- Closes the lower end of a vacuum capacitor, between its base and a ceramic ring.
- Datum: the top of the base's rim, 52.8 mm across. A round pad, 43.96 mm across, rises 5.5 mm from it through the housing's floor.
- The ceramic's flat end lies 16.3 mm above the datum, with 0.1 mm of that for the joint. It is flat from 52.6 to 59.1 mm diameter.
- An electrode 50 mm across stands inside, at the same voltage as the housing.
- Vacuum inside, 1 bar outside. Both joints must stay tight through a 450 °C bake.
- The ceramic shrinks less than most metals: 7 against about 17 millionths per K for copper.
- The surrounding well is 66 mm across.
- 2,000 a year.

Both joints have to survive the bake, so I braze them, and OFHC copper suits a vacuum furnace. Cooling through 700 K, copper shrinks about 0.39 mm more than the ceramic across 55 mm. A thin, soft rim can yield to that, so the wall is 1 mm. Air pressure adds only 0.1 × 28 / 1 = 2.8 MPa.

At 56 mm outside, the rim lands well within the ceramic's flat, and the electrode has 2 mm of room all round. The height is 16.2 mm.

The shape is a shallow cup of even wall, which 2,000 a year justifies drawing. The blank is about 81 mm across, 1.5 times the cup, so one draw is enough. The outer corner radius is 3.5 mm. A 44 mm hole in the floor fits the pad with 0.02 mm a side for the braze, and the flat floor around it gives a lap 2.5 mm wide on the base.

CAD program (FreeCAD, mm):

```python
"""Lower housing."""

import FreeCAD as App
import Part
from FreeCAD import Vector

WALL = 1
PAD_D = 44
LOWER_H, LOWER_CORNER = 16.2, 3.5
HOUSING_D = 56


def rounded_cylinder(radius, height, corner, z):
    """A cylinder standing at z, its bottom edge rounded."""
    body = Part.makeCylinder(radius, height, Vector(0, 0, z))
    bottom = [e for e in body.Edges if e.BoundBox.ZMax < z + height / 2]
    return body.makeFillet(corner, bottom)


def can(radius, height, corner, wall):
    """A shell of even wall on its floor at z = 0."""
    outside = rounded_cylinder(radius, height, corner, 0)
    inside = rounded_cylinder(radius - wall, height, corner - wall, wall)
    return outside.cut(inside)


def lower_shell():
    return can(HOUSING_D / 2, LOWER_H, LOWER_CORNER, WALL)


hole = Part.makeCylinder(PAD_D / 2, LOWER_H, Vector(0, 0, -WALL))
housing = lower_shell().cut(hole)

result = housing
Part.show(result)
```
